Joins a robot joint's gear head to its motor. Front face z = 0; sizes in mm.

- Gear head: 70 rim; 59.94 spigot with O-ring for a 60 bore, 3 long. Eight M2.5 screws on a 65 circle (11.25° + 45°k) enter 4.8; a 3 dowel at 0° enters 4.7.
- Gear ring, 60 outside, z 21.5 to 28: centres this part. Screw heads behind it reach z 31.
- Ball bearing 25 x 32 x 4, z 31.2 to 35.2, fitted from the front. Four M2 retainer screws on 38, at 45° + 90°k.
- Stator 60 x 12, z 38 to 50, bonded; windings 45.6 to 55.6 across stand out 4. Groove 2.1 wide at 90°.
- Rear plate at z 55.8: 60.02 pilot, 1.5 long; four M2 on 64.2 (67.5° + 90°k); 2 dowel on 65 at 202.5°. Cover screws, M2.5 on 65: 45°, 135°, 230°, 322°.
- Load: 1.4 N m motor reaction, 140 N thrust.
- Outside limit 80; keep it light.
- 1,500 a year.

The load is small, so mass and alignment shape this part. It is a 6061 tube, 70 mm outside, turned from bar in two chuckings and anodised.

Screws and dowels need the full 5 mm wall at both ends. Between them the inside is relieved to 67 mm in three places, which leaves 1.5 mm. A 60 mm land from z 19 to 24.5 covers 3 mm of the gear ring. It touches the ring 9 mm before the housing is home, and so guides the motor on.

A cross wall carries the bearing. It is 4.6 mm thick out to 43 mm diameter, where the retainer's threads are, and 1.6 mm beyond, which leaves 1 mm in front of the windings. The bearing's seat is 3.8 mm deep, so the ring stands 0.2 mm proud and the retainer clamps it.

The stator bonds on two lands, 3 and 5 mm long, two thirds of its stack. A 2.02 mm radial hole at 90 degrees takes a pin for its groove.

The model, in FreeCAD:

```python
"""Motor housing. One tube over gear and motor. It centres on the gear ring; the wall behind that carries the ball bearing."""

import math
import FreeCAD as App
import Part
from FreeCAD import Vector

OD = 70
EDGE, LEAD = 0.3, 0.5  # broken edges, lead-in chamfers
FIT = 0.02  # play of a bonded pin or dowel
M2, M25 = 2, 2.5
PITCH = {M2: 0.4, M25: 0.45}
RUN_OUT = 1.2  # the core hole goes this far past a blind thread
STEP_H, FLANGE_T, PILOT_L = 2, 2.5, 2.8
RIM_PCD, RIM_N = 65, 16
RIM_PITCH = 360 / RIM_N
SCREW_ANGLES = [RIM_PITCH * (k + 0.5) for k in range(RIM_N)]
LONG_ANGLES = SCREW_ANGLES[::2]
DOWEL_ANGLE = 0
DOWEL_HOLE = 3.1
OUTPUT_BEARING = (30, 55, 10)
_, RACE_OD, RACE_W = OUTPUT_BEARING
RACE_SHIM = (45, RACE_OD, 0.2)
NUT_T = 2.5
BEARING_HOUSING_L = 13
SPLINE_OD = 60
CUP_L = 26.5
BOSS_SUNK = 1
STATOR_OD = 60
STACK = 12
BOND = 0.04  # play of the stator's bonded seat
KEY_ANGLE = 90
FRONT_BEARING = (25, 32, 4)
REAR_BEARING = (30, 37, 4)
STAND_OFF = 0.2  # the retainer keeps so far off the wall, and clamps the bearing's outer ring
SKIN_ID = 67  # the wall is relieved to this wherever it holds nothing
THREAD_ZONE, WALL_T = 8.5, 1.6
SPLINE_PILOT, SPLINE_LAND = 9, 5.5  # a land of the housing is on the gear ring so far before it is home, and guides the motor on; the land's length
STATOR_LAND, STATOR_RELIEF_W = 3, 4  # the stator is bonded on two lands, over two thirds of its stack
RETAINER_BORE = 30
RETAINER_T = 2
RETAINER_PCD = 38
RETAINER_ANGLES = [45 + 90 * k for k in range(4)]
STATOR_STOP_D = 58
SMALL_SCREW = 6
SMALL_DOWEL_D = 2
PLATE_T = 2
PLATE_PCD = 64.2
PLATE_ANGLES = [67.5 + 90 * k for k in range(4)]
PLATE_DOWEL_ANGLE, PLATE_DOWEL_IN = 202.5, 4.2
COVER_ANGLES = (45, 135, 230, 322)  # no two spaces are alike, so that the cover screws on one way only
COVER_GRIP = 5
Z_FLANGE = 0.5
Z_RIM = Z_FLANGE + STEP_H
Z_BEARING_HOUSING = Z_RIM + FLANGE_T
Z_RACE_SHIM = Z_BEARING_HOUSING + PILOT_L
Z_RACE = Z_RACE_SHIM + RACE_SHIM[2]
Z_NUT = Z_RACE + RACE_W
Z_CUP = Z_NUT + NUT_T - BOSS_SUNK
Z_HOUSING = Z_BEARING_HOUSING + BEARING_HOUSING_L
Z_CUP_END = Z_CUP + CUP_L
Z_RETAINER = Z_CUP_END + 1.2
Z_FRONT_BEARING = Z_RETAINER + RETAINER_T
Z_WALL = Z_FRONT_BEARING + STAND_OFF
Z_STACK = 56
Z_KEY = Z_STACK + STACK - 3
Z_REAR_BEARING = 69.3
Z_SPRING = Z_REAR_BEARING + REAR_BEARING[2]
Z_PLATE_RIM = Z_SPRING + 0.5


def polar(d, angle):
    return d / 2 * math.cos(math.radians(angle)), d / 2 * math.sin(math.radians(angle))


def circle_of(d, angles, z=0):
    return [Vector(*polar(d, a), z) for a in angles]


def chamfered(corners):
    """The points (diameter, z) of a turned outline; a third number chamfers that corner."""
    points = []
    for before, (d, z, *size), after in zip(corners[-1:] + corners, corners, corners[1:] + corners[:1]):
        for other in (before, after) if size else ():
            share = size[0] / math.hypot((other[0] - d) / 2, other[1] - z)
            points.append((d + (other[0] - d) * share, z + (other[1] - z) * share))
        if not size:
            points.append((d, z))
    return points


def turned(corners):
    """The solid that an outline makes, revolved about the z axis."""
    points = [Vector(d / 2, 0, z) for d, z in dict.fromkeys(chamfered(corners))]
    face = Part.Face(Part.makePolygon(points + points[:1]))
    return face.revolve(Vector(0, 0, 0), Vector(0, 0, 1), 360)


def groove(top_d, floor_d, z, width):
    """The ring that cuts a square groove, outside or inside."""
    return turned([(top_d, z), (floor_d, z), (floor_d, z + width), (top_d, z + width)])


def blind_hole(d, depth, core, core_depth):
    """A hole along +z, threaded or reamed to depth, with its drilled core and the drill's point beyond."""
    return turned([(0, 0), (d, 0), (d, depth), (core, depth), (core, core_depth), (0, core_depth + 0.3 * core)])


def blind_thread(size, depth):
    return blind_hole(size, depth, size - PITCH[size], depth + RUN_OUT)


def blind_seat(d, depth):
    return blind_hole(d, depth, round(d - 0.2, 1), depth + 0.6)


def downward(hole):
    return hole.rotated(Vector(0, 0, 0), Vector(1, 0, 0), 180)


HOUSING_L, SPLINE_BACK, WALL, STATOR_SEAT, KEY_AT = (z - Z_HOUSING for z in (Z_PLATE_RIM, Z_CUP_END, Z_WALL, Z_STACK, Z_KEY))
FRONT_STOP = WALL - STAND_OFF + FRONT_BEARING[2]
WALL_BOSS_D, WALL_BOSS = RETAINER_PCD + 5, FRONT_STOP + 0.8
MOTOR_HOUSING_SECTION = [
    (SPLINE_OD, 0, LEAD), (OD, 0, EDGE), (OD, HOUSING_L, EDGE), (STATOR_OD + BOND, HOUSING_L, LEAD), (STATOR_OD + BOND, STATOR_SEAT),
    (STATOR_STOP_D, STATOR_SEAT), (STATOR_STOP_D, WALL_BOSS), (RETAINER_BORE, WALL_BOSS),
    (RETAINER_BORE, FRONT_STOP), (FRONT_BEARING[1], FRONT_STOP), (FRONT_BEARING[1], WALL, EDGE), (SPLINE_OD, WALL)]
GEAR_RELIEF = (SPLINE_OD, SKIN_ID, THREAD_ZONE, SPLINE_BACK - SPLINE_PILOT - THREAD_ZONE)
LAND_END = SPLINE_BACK - SPLINE_PILOT + SPLINE_LAND
SCREW_HEAD_RELIEF = (SPLINE_OD, SKIN_ID, LAND_END, WALL - LEAD - LAND_END)
STATOR_RELIEF = (STATOR_OD, SKIN_ID, STATOR_SEAT + STATOR_LAND, STATOR_RELIEF_W)
END_TURN_ROOM = (WALL_BOSS_D, STATOR_STOP_D, WALL + WALL_T, WALL_BOSS - WALL - WALL_T)
FLANGE_THREAD, COVER_THREAD, PLATE_THREAD = 5.6, COVER_GRIP + 0.8, SMALL_SCREW - PLATE_T + 0.8

housing = turned(MOTOR_HOUSING_SECTION)
for relief in (GEAR_RELIEF, SCREW_HEAD_RELIEF, STATOR_RELIEF, END_TURN_ROOM):
    housing = housing.cut(groove(*relief))
housing = housing.removeSplitter()

holes = []
for p in circle_of(RIM_PCD, LONG_ANGLES):
    holes.append(blind_thread(M25, FLANGE_THREAD).translated(p))
for p in circle_of(RIM_PCD, [DOWEL_ANGLE]):
    holes.append(blind_hole(DOWEL_HOLE, FLANGE_THREAD, DOWEL_HOLE, FLANGE_THREAD).translated(p))
for p in circle_of(RETAINER_PCD, RETAINER_ANGLES):
    holes.append(Part.makeCylinder(M2 / 2, HOUSING_L, p))
holes.append(Part.makeCylinder((SMALL_DOWEL_D + FIT) / 2, OD, Vector(0, 0, KEY_AT), Vector(*polar(2, KEY_ANGLE), 0)))
for p in circle_of(RIM_PCD, COVER_ANGLES, HOUSING_L):
    holes.append(downward(blind_thread(M25, COVER_THREAD)).translated(p))
for p in circle_of(PLATE_PCD, PLATE_ANGLES, HOUSING_L):
    holes.append(downward(blind_thread(M2, PLATE_THREAD)).translated(p))
for p in circle_of(RIM_PCD, [PLATE_DOWEL_ANGLE], HOUSING_L):
    holes.append(downward(blind_seat(SMALL_DOWEL_D + FIT, PLATE_DOWEL_IN + EDGE)).translated(p))
for hole in holes:
    housing = housing.cut(hole)

result = housing.removeSplitter()
Part.show(result)
```
